When a drone is folded for the van, each long side arm has to be caught and held beside the frame. This part does it.

Datum: the middle of a flat beam face, 70 mm high.
- Arm: a 50 mm tube, centred 160 mm out and 121 mm up, rising 16.5° along the beam.
- The tube arrives from outside, moving inward and about 7° downward. It is pushed in and pulled out by hand.
- A rubber liner, 12 mm wide, 33 mm outside radius and 25.6 mm inside, is glued in and touches the tube.
- Four M5 screws, 25 mm above and below the datum and 15.5 mm to each side.
- Load: about 120 N outward at the tube on rough roads.
- Must also serve upside down.
- Rain, dust, sunlight; 1000 a year.

The tube has to snap in, so the jaw must flex while the bracket behind it stays stiff. Glass-filled nylon does both, and 1000 a year justifies a small mould. The jaw wraps 240°. At the liner its mouth is 2 × 25.6 × sin 60° = 44 mm, while the slanted tube is 52 mm tall there, so lips and liner yield about 4 mm a side.

The bracket is a truss 14 mm wide with a 2.4 mm web in the middle, 2 mm diagonals and 3.4 mm chords. Pockets open to both sides with 1° of draft, so a two-part mould releases them. The four screw holes run across that direction, so they need side cores or drilling. Thin, even walls limit sinks.

The 120 N at 121 mm makes 14.5 N m. Over the 50 mm screw pitch that is 290 N on two screws, and the direct pull adds 60 N. A 42 x 66 x 3.5 mm base spreads it. Whether the lips hold 120 N needs a pull test.

The model, in build123d:

```python
"""Arm clip. Holds a folded side arm. It is moulded along z; its base lies on x = 0."""

import math
from build123d import *

ARM_Z = 614  # axis of the side arms, and middle of the frame
SIDE_MOTOR = (565, 1065)
SIDE_ANGLE, SIDE_REACH = 68, 823  # reach: from the fold pin to the motor
END_STATION = (499, 641)
END_RISE = 8
FOLD_TILT = 18
SIDE_FOLD = 113
PIN_DROP = 34
BEAM_Y = 175
PRONG_Z = 25
CLIP_X, CLIP_W, CLIP_BASE, CLIP_SCREW_X, CLIP_CHORD, CLIP_RIB, CLIP_WEB, CLIP_DRAFT = 132, 14, (42, 66, 3.5), 15.5, 3.4, 2, 2.4, 1
CLIP_BLEND, CLIP_NOOK_R, CLIP_ROOT_R = 0.8, 1, 1.5  # round the pockets' floors, in their corners, and where the truss meets the base
JAW_BACK = 3  # the jaw's wall where the web backs it
JAW_R, JAW_T, JAW_WRAP, JAW_TURN = 33, 4, 120, 7  # the mouth faces the arm's swing; lip and liner give 4 a side as the tube passes
CLEAR = {3: 3.4, 4: 4.5, 5: 5.5, 6: 6.6, 8: 8.4}
UP = (Align.CENTER, Align.CENTER, Align.MIN)
X = Vector(1, 0, 0)
Z = Vector(0, 0, 1)


def sin(degrees):
    return math.sin(math.radians(degrees))


def cos(degrees):
    return math.cos(math.radians(degrees))


def spot(place, *point):
    """A point of a piece, where it lies in the product."""
    return (place * Pos(*point)).position


def way(place, direction):
    """A direction of a piece, as it points in the product."""
    return spot(place, direction) - place.position


STATION = Vector(SIDE_MOTOR[0] - SIDE_REACH * cos(SIDE_ANGLE), SIDE_MOTOR[1] - SIDE_REACH * sin(SIDE_ANGLE), 0)
END_ARM = Pos(END_STATION[0], 0, END_STATION[1]) * Rot(0, -END_RISE, 0)
SIDE_ARMS = {1: (-1, 1), 2: (1, 1), 4: (1, -1), 5: (-1, -1)}  # signs of x and y
END_ARMS = {0: "front", 3: "rear"}
ENDS = {"front": Rot(0, 0, 180), "rear": Location()}
STATIONS = [ENDS[END_ARMS[k]] * END_ARM if k in END_ARMS else
            Pos(SIDE_ARMS[k][0] * STATION.X, SIDE_ARMS[k][1] * STATION.Y, ARM_Z) * Rot(0, 0, SIDE_ARMS[k][1] * (90 - SIDE_ARMS[k][0] * (90 - SIDE_ANGLE))) for k in range(6)]
ROLLS = (0, -90 - FOLD_TILT, 90 - FOLD_TILT, 0, FOLD_TILT - 90, 90 + FOLD_TILT)
FOLDS = [station * Rot(roll, 0, 0) for station, roll in zip(STATIONS, ROLLS)]
STOWED = FOLDS[1] * Pos(0, 0, -PIN_DROP) * Rot(0, SIDE_FOLD, 0) * Pos(0, 0, PIN_DROP)
STOWED_AT = STOWED.position + way(STOWED, X) * ((CLIP_X - STOWED.position.X) / way(STOWED, X).X)
JAW = (round(STOWED_AT.Y - BEAM_Y), round(STOWED_AT.Z - ARM_Z))


def bore(at, along, diameter, depth):
    """Cuts a round hole in the piece that is being built."""
    with Locations(Plane(at, z_dir=along)):
        Cylinder(diameter / 2, depth, align=UP, mode=Mode.SUBTRACT)


def outline(points, radius=0):
    """A sketch of one closed outline, with its corners rounded."""
    turning = sum(a[0] * b[1] - a[1] * b[0] for a, b in zip(points, [*points[1:], points[0]]))
    with BuildSketch(mode=Mode.PRIVATE) as sketch:
        Polygon(*(points if turning > 0 else points[::-1]), align=None)
        if radius:
            fillet(sketch.vertices(), radius)
    return sketch.sketch


def at_jaw(radius, angle):
    """A point of a clip's sketch, round its jaw; 0 degrees is the back of the jaw."""
    return JAW[0] - radius * cos(angle + JAW_TURN), JAW[1] - radius * sin(angle + JAW_TURN)


def jaw_ring(inner, outer):
    with BuildSketch(mode=Mode.PRIVATE) as ring:
        with BuildLine():
            for radius in (inner, outer):
                ThreePointArc(*(at_jaw(radius, a) for a in (-JAW_WRAP, 0, JAW_WRAP)))
            for a in (-JAW_WRAP, JAW_WRAP):
                Line(at_jaw(inner, a), at_jaw(outer, a))
        make_face()
    return ring.sketch


def clip_sketches():
    """A clip's outline and the pockets of its truss; x leads away from the beam, y is up."""
    foot, outer = CLIP_BASE[1] / 2, JAW_R + JAW_T
    upper, lower = [Vector(0, foot - 2), Vector(at_jaw(outer, -47))], [Vector(0, 2 - foot), Vector(at_jaw(outer, 66))]
    with BuildSketch() as whole:
        add(outline([tuple(p)[:2] for p in (lower[0], lower[1], Vector(JAW), upper[1], upper[0])]))
        with Locations(JAW):
            Circle(JAW_R + 1, mode=Mode.SUBTRACT)
        add(jaw_ring(JAW_R, outer))
    on = lambda chord, share: tuple(chord[0] + (chord[1] - chord[0]) * share)[:2]
    bays = [[on(lower, 0.02), on(lower, 0.3), on(upper, 0.02)], [on(upper, 0.02), on(lower, 0.3), on(upper, 0.42)], [on(lower, 0.3), on(lower, 0.66), on(upper, 0.42)],
            [on(upper, 0.42), on(lower, 0.66), on(upper, 1)], [on(lower, 0.66), on(lower, 1), on(upper, 1)]]
    with BuildSketch() as pockets:
        for bay in bays:
            add(offset(outline(bay), -CLIP_RIB / 2, kind=Kind.INTERSECTION, mode=Mode.PRIVATE))
        add(offset(outline([on(lower, -0.1), on(lower, 1.1), on(upper, 1.1), on(upper, -0.1)]), -CLIP_CHORD, kind=Kind.INTERSECTION, mode=Mode.PRIVATE), mode=Mode.INTERSECT)
        with Locations(JAW):
            Circle(JAW_R + JAW_BACK, mode=Mode.SUBTRACT)
        Rectangle(2 * CLIP_BASE[2] + 0.4, 4 * foot, mode=Mode.SUBTRACT)
    return whole.sketch, [Face(pocket.outer_wire().offset_2d(-CLIP_NOOK_R).offset_2d(CLIP_NOOK_R)) for pocket in pockets.faces()]


whole, pockets = clip_sketches()
width, height, thick = CLIP_BASE
with BuildPart() as clip:
    extrude(whole, CLIP_W / 2, dir=Z, taper=CLIP_DRAFT)
    with BuildSketch():
        Rectangle(2 * thick, height)
    extrude(amount=width / 2, taper=CLIP_DRAFT)
    fillet(clip.edges().filter_by(Axis.Y).sort_by_distance((thick, 0, CLIP_W / 2))[0], CLIP_ROOT_R)
    for pocket in pockets:
        extrude(Pos(0, 0, CLIP_W / 2 + CLIP_ROOT_R) * pocket, (CLIP_W - CLIP_WEB) / 2 + CLIP_ROOT_R, dir=-Z, taper=CLIP_DRAFT, mode=Mode.SUBTRACT)
    fillet(clip.edges().filter_by_position(Axis.Z, CLIP_WEB / 2 - 0.01, CLIP_WEB / 2 + 0.01), CLIP_BLEND)
    split(bisect_by=Plane.YZ)
    for y in (PRONG_Z, -PRONG_Z):
        bore((0, y, CLIP_SCREW_X), X, CLEAR[5], thick)
    mirror(about=Plane.XY)

result = clip.part
```
